20,000 a year of a core for the choke that smooths a converter's battery current.

It carries 23 A of direct current from a 12 V battery, and must still give at least 2 µH there. On a low battery the current rises to 34 A. The winding is fixed: 6 turns, each of four enamelled 1.5 mm wires side by side, in one layer through the core. It builds up to 2.8 mm on every face.

The choke lies flat on the circuit board. From its centre, the transformer's edge is 18.5 mm away in +y, and its two ends go into the board at (−3, −19) and (−18, −6) mm. The air around it reaches about 80 °C.

Direct current decides the material. Six turns at 23 A would saturate an ungapped ferrite ring; pressed iron powder has its gap spread through the body and keeps most of its inductance. The powder is pressed to a ring, cured, and coated so that it doesn't cut the enamel. Edges have a 0.8 mm radius for the same reason.

The winding sets the bore. Twenty-four wires of 1.5 mm side by side need 36 mm; on the 13 mm circle inside a 14.5 mm bore there are 40.8 mm.

Outside it is 27 mm, or 32.6 when wound, which leaves 2.2 mm to the transformer. With a height of 11 mm the section is 69 mm² on a mean path of 65 mm. At a permeability of about 70 that gives 3.3 µH with no current and an estimated 2.4 µH at 23 A. At 34 A it will be lower; both are to be tested.

The part in OpenSCAD (millimetres):

```openscad
// Input choke core.

$fn = 96;

in_ring = [27, 14.5, 11];  // outside, bore, height
corner = 0.8;

// A rectangle by its sides.
module panel(x0, x1, y0, y1, radius) {
    translate([x0 + radius, y0 + radius])
        offset(r = radius)
            square([x1 - x0 - 2 * radius, y1 - y0 - 2 * radius]);
}

module ring_section(ring) {
    outside = ring[0];
    bore = ring[1];
    height = ring[2];
    panel(bore / 2, outside / 2, -height / 2, height / 2, corner);
}

rotate_extrude()
    ring_section(in_ring);
```
